Three axes of a welding robot need an end stop that holds if the controller fails. This part stands in one casting and is struck from the side by the next. Heights count from the casting's face.

- Casting: a 22 mm bore, 70 deep, with an M10 thread 15 deep in its floor.
- A polyurethane sleeve, 15.5 bore, 26 outside and 20 long, presses on outside the face.
- The blow lands on the sleeve between 8 and 20 mm out.
- At full drive torque the push is 12.2 kN. The part must stay straight.
- With the arm's weight added it is 16.5 kN. Slight bending is then allowed, but the part must hold.
- In a harder crash it must give way below 35 kN, to spare the castings.
- Another part passes 22 mm off the face.
- It must be changeable from the sleeve's side with a hand tool.
- 1,200 a year.

The part must be strong up to one load and weak beyond another, so one section decides: a 16 mm neck. With the push spread over the sleeve, its lever to the top of the root fillet is 24 mm. 12,200 × 24 / 402 mm³ = 728 MPa, just under the 750 MPa yield of hardened and tempered 42CrMo4. In a crash at the sleeve's lowest contact, the neck bends fully at 683 × 750 = 512 N m, or 28 kN. At 16.5 kN it carries 396 N m, so it bends slightly but holds.

But 750 MPa is this steel's least yield, and bar is often stronger. Above 35,000 × 18 / 683 = 922 MPa the neck would not give way below 35 kN, and the castings would take the crash. So the bar must be ordered with a certified yield of 750 to 900 MPa, which keeps the crash load to 34 kN.

The neck starts 12 mm below the casting's face, with a 2 mm fillet. Below it a shank of 21.98, 58 long, spreads the load along the bore. An M10 tail, 12 long, only holds the pin in.

The pin ends level with the sleeve, 20 mm out. A hexagon socket for an 8 mm key, 7 deep, lies well above the bending section. It is turned from bar, and its socket broached.

CAD program (CadQuery, mm):

```python
"""Stop pin."""

import cadquery as cq

FIT = 0.04
LEAD_IN = 0.5

STOP_PIN_D = 16
STOP_SHANK_D = 22
STOP_NECK = 12
STOP_PIN_SUNK = 70
BUMPER_HEIGHT = 20
STOP_ROOT, STOP_KEY, STOP_RELIEF = 2, (8, 7, 11), (7.7, 3)  # the neck's fillet; the socket's width, depth and pilot; the thread relief's diameter and width
STOP_THREAD = (10, 12)  # diameter and length

thread_r = STOP_THREAD[0] / 2
shank_r = (STOP_SHANK_D - FIT / 2) / 2
pin_r = STOP_PIN_D / 2
relief_r = STOP_RELIEF[0] / 2
drill_r = STOP_KEY[0] / 2
bottom = -STOP_PIN_SUNK - STOP_THREAD[1]

# half section: thread, relief, shank, neck and the socket's drilled pilot
pin = (
    cq.Workplane("XZ")
    .moveTo(0, bottom)
    .lineTo(thread_r - LEAD_IN, bottom)
    .lineTo(thread_r, bottom + LEAD_IN)
    .lineTo(thread_r, -STOP_PIN_SUNK - STOP_RELIEF[1])
    .lineTo(relief_r, -STOP_PIN_SUNK - STOP_RELIEF[1])
    .lineTo(relief_r, -STOP_PIN_SUNK)
    .lineTo(shank_r - LEAD_IN, -STOP_PIN_SUNK)
    .lineTo(shank_r, -STOP_PIN_SUNK + LEAD_IN)
    .lineTo(shank_r, -STOP_NECK - LEAD_IN)
    .lineTo(shank_r - LEAD_IN, -STOP_NECK)
    .lineTo(pin_r + STOP_ROOT, -STOP_NECK)
    .tangentArcPoint((-STOP_ROOT, STOP_ROOT))
    .lineTo(pin_r, BUMPER_HEIGHT - LEAD_IN)
    .lineTo(pin_r - LEAD_IN, BUMPER_HEIGHT)
    .lineTo(drill_r, BUMPER_HEIGHT)
    .lineTo(drill_r, BUMPER_HEIGHT - STOP_KEY[2] + 0.3 * STOP_KEY[0])
    .lineTo(0, BUMPER_HEIGHT - STOP_KEY[2])
    .close()
    .revolve(360, (0, 0), (0, 1))
)

# hexagon socket, with corners on the X axis
socket = (
    cq.Workplane("XY", origin=(0, 0, BUMPER_HEIGHT))
    .polygon(6, STOP_KEY[0] + 2 * FIT, circumscribed=True)
    .extrude(-STOP_KEY[1])
    .rotate((0, 0, 0), (0, 0, 1), 30)
)

result = pin.cut(socket)
```
